A flip-up fabric seat on a treestand rests on the frame's side rails through a short crosspiece under the front of each arm. This is the right-hand one. Distances count outward from the seat's centre plane: the 22 mm square arm, welded on top, is centred at 246.5 mm, and the 25 mm wide side rail that must carry the piece is centred at 278 mm. An 18 mm square bar, which keeps the arms apart, enters from the inner end, reaches to 278 mm and is held by a 1/4 in bolt at 200 mm. A plastic plug fills the last 11 mm of the outer end. The piece passes down up to 668 N, while the fabric pulls the arm inward with about 800 N. It is used outdoors, and 10,000 are made a year.

The piece has to be both a foot and a housing for the bar, so it is a plain tube. Square S355 of 22 mm with a 1.5 mm wall has a 19 mm bore, which gives the bar 1 mm of play for the coat.

It runs from 292 mm to 177 mm, 115 mm in all. The outer end passes the side rail's far edge by 1.5 mm, so the rail's whole width bears, and the plug still clears the bar by 3 mm. The bar lies 101 mm deep in it.

From arm to rail the lever is 31.5 mm: 668 N gives 21 N·m, or 29 MPa. The 7 mm bolt hole is 92 mm from the outer end, well inside the arm, where a wrench can reach. The fabric's 800 N presses on its two walls with about 42 MPa. The tube is sawn, drilled, welded to the arm and powder coated.

CAD program (CadQuery, mm):

```python
"""Right cross tube.

z runs inward from the outer end, which is 292 mm from the seat's centre plane;
y runs fore and aft, as the bolt does, and x points down, away from the arm.
"""

import cadquery as cq

MEDIUM = 22
WALL = 1.5
CORNER = 3
HOLE = 7  # clearance for 1/4 in bolts and pins
CROSS_OUT = 292
RIGHT_CROSS_L = 115
CROSS_BOLT_X = 200


def straight(w, r, length):
    """Adds a length of stock along z."""
    return cq.Workplane("XY").rect(w, w).extrude(length).edges("|Z").fillet(r)


tube = straight(MEDIUM, CORNER, RIGHT_CROSS_L).cut(
    straight(MEDIUM - 2 * WALL, CORNER - WALL, RIGHT_CROSS_L)
)

# Bolt holes through both walls.
bolt = (
    cq.Workplane("XZ", origin=(0, 0, CROSS_OUT - CROSS_BOLT_X))
    .circle(HOLE / 2)
    .extrude(MEDIUM, both=True)
)

result = tube.cut(bolt)
```
